Joins an elbow motor's shaft to one side plate of a robot's forearm, and carries that plate in a bearing. Distances run along the shaft from the elbow's middle.

- Shaft: 8 mm, ending at 33 mm. A 2 mm key stands 0.74 mm out of it from 20 to 32 mm.
- Bearing: 17 × 26 × 5, fixed in the upper arm from 19.35 to 24.35 mm. Its inner ring is 19.9 mm across at the face.
- Forearm plate: from 25 to 29.76 mm, with a hole of 19.8 mm round the shaft. Its end is round, 35 mm across, and may be tapped.
- The forearm plate goes in first, the hub after it from outside.
- Torque: 6 N m continuous and 12 N m peak, shared by two hubs, one at each shaft end.
- 80 a year, for indoor use.

Since the hub enters from outside, its diameters step down inward, and it can be turned in one chucking from aluminium bar.

- **Flange:** 33 mm across and 3.5 mm thick, on the forearm plate's outer face. Three M3 screws on a 26 mm circle pass the torque; at peak each sees 6 N m / 13 mm / 3 = 154 N.
- **Spigot:** 19.5 mm, through the plate's hole. It ends at 24.35 mm and bears on the inner ring only, whose face is 19.9 mm across.
- **Journal:** 17 mm and 5 mm long, in the bearing, with a chamfer to lead it in.

The bore is reamed to 8 mm and broached for the key. At peak the key presses with 6 N m / 4 mm = 1500 N on 12 × 0.74 mm, or 169 MPa. Aluminium 6061-T6 yields at about 276 MPa, so steel isn't needed as long as both hubs share the load.

CAD program (OpenSCAD, mm):

```openscad
// Elbow hub. z = 0 lies on the forearm plate's outer face, 29.76 mm from the elbow's middle, and z points outward.

$fn = 96;
eps = 0.01;

CLEAR = 3.4;  // M3
PLATE = 4.76;
THICK = 6.35;

WORM_HALF = 18;
WORM_SHAFT = 8;
WORM_KEY = 2;
SPIGOT = 19.5;
FORK_IN = 25;  // from the elbow's middle to the forearm plate's inner face
ELBOW_FLANGE = 33;
ELBOW_FLANGE_T = 3.5;
ELBOW_CIRCLE = 26;

// 6803 bearing
bore = 17;
width = 5;
low = WORM_HALF + THICK - FORK_IN - PLATE;

// A groove toward +x, 0.45 of the key's width deep.
module keyway(shaft, key) {
    translate([0, -key / 2, low - width - eps])
        cube([shaft / 2 + 0.45 * key, key, ELBOW_FLANGE_T - low + width + 2 * eps]);
}

// Revolves an outline of (diameter, z) about z.
module turned(profile) {
    rotate_extrude()
        polygon([for (p = profile) [p[0] / 2, p[1]]]);
}

difference() {
    turned([
        [WORM_SHAFT, ELBOW_FLANGE_T],
        [ELBOW_FLANGE - 1, ELBOW_FLANGE_T],
        [ELBOW_FLANGE, ELBOW_FLANGE_T - 0.5],
        [ELBOW_FLANGE, 0],
        [SPIGOT, 0],
        [SPIGOT, low],
        [bore, low],
        [bore, low - width + 0.5],
        [bore - 1, low - width],
        [WORM_SHAFT, low - width]
    ]);

    keyway(WORM_SHAFT, WORM_KEY);

    for (a = [60, 180, 300])
        rotate([0, 0, a])
            translate([ELBOW_CIRCLE / 2, 0, -eps])
                cylinder(d = CLEAR, h = ELBOW_FLANGE_T + 2 * eps);
}
```
